One pin is to serve three joints of a model excavator's boom, so that the workshop stocks a single spare. We need 300 a year.

Measured from the pin's middle:
- At the boom's foot, two 5 mm plates stand with their outer faces at ±23.5 mm. Between them the boom swings on two bronze bushes, 8 mm bore and 10 mm long, whose outer ends are at ±18.3 mm.
- At the other two joints, 3 mm plates have their outer faces at the same ±23.5 mm and close round a plain steel boss, with nothing turning.

All holes are 8 mm. The load reaches 1.6 kN across the pin and changes direction as the machine digs. Soil and damp get in. The pin must not creep out sideways, yet it has to come out with hand tools when the front is changed.

The boom's foot decides the strength, because there the bushes sit inboard of the plates. From the middle of a plate to the middle of a bush is 7.7 mm, so half the load bends the pin with 800 × 7.7 = 6.2 N m. At 7.95 mm diameter that is 125 MPa. A 6 mm pin would see about 290 MPa, too close to the yield of this steel.

I turn the pin from stainless 420, which is harder than the usual turning grades and resists rust. The 0.05 mm under the hole lets it turn and slide out.

One end has a low 12 mm head. The other ends flush with the plate and has an M3 thread, 7 mm deep, for a screwed-on cap. The head's underside stands 0.3 mm off, so head and cap hold the pin endways without pinching the plates. A 0.3 mm chamfer leads it in.

A screwdriver slot right across the head, 1.3 mm wide and 1 mm deep, holds the pin while the cap's screw is turned. Without it the pin would spin with the screw: it is loose in its holes, and a smooth round head offers pliers only 1.3 mm of straight rim. The slot takes a 1.2 mm blade and leaves 0.7 mm of the head beneath it.

The part in CadQuery (millimetres):

```python
"""Pivot pin, along Z. The outer face of the plate at its head is z = 0, so the pin's middle is z = -23.5.

The head's underside is z = 0.3; a cap is screwed to the other end.
"""

import cadquery as cq

PITCH = {1.6: 0.35, 2: 0.4, 2.5: 0.45, 3: 0.5, 4: 0.7, 5: 0.8, 6: 1, 8: 1.25}  # ISO 261
RUN = 0.05
LEAD = 0.3  # lead-in chamfer


def drill(point, d, depth):
    return cq.Workplane("XY", origin=point).circle(d / 2).extrude(depth)


def tap(point, d, depth):
    """A blind thread, and the core hole that runs on below it."""
    return drill(point, d, depth).union(drill(point, d - PITCH[d], depth + 2 * PITCH[d]))


def spin(profile):
    """(radius, z) revolved about Z."""
    return cq.Workplane("XZ").polyline(profile).close().revolve(360, (0, 0, 0), (0, 1, 0))


PIVOT_PIN = 8
TOWER_IN = 18.5
TOWER_THICK = 5
BOOM_HALF = TOWER_IN + TOWER_THICK
PIN_HEAD = 1.6
HEAD_SLOT = (1.3, 1)  # width and depth; a screwdriver holds the pin here while the cap's screw is turned

d, grip = PIVOT_PIN, 2 * BOOM_HALF
r, head = (d - RUN) / 2, d / 2 + 2

pin = spin([(0, -grip), (r - LEAD, -grip), (r, LEAD - grip), (r, 0.3), (head, 0.3), (head, PIN_HEAD), (head - 0.4, PIN_HEAD + 0.4), (0, PIN_HEAD + 0.4)])
pin = pin.cut(tap((0, 0, -grip), 3, 7))
pin = pin.cut(cq.Workplane("XY", origin=(0, 0, PIN_HEAD + 0.4)).box(3 * head, HEAD_SLOT[0], 2 * HEAD_SLOT[1]))

result = pin
```
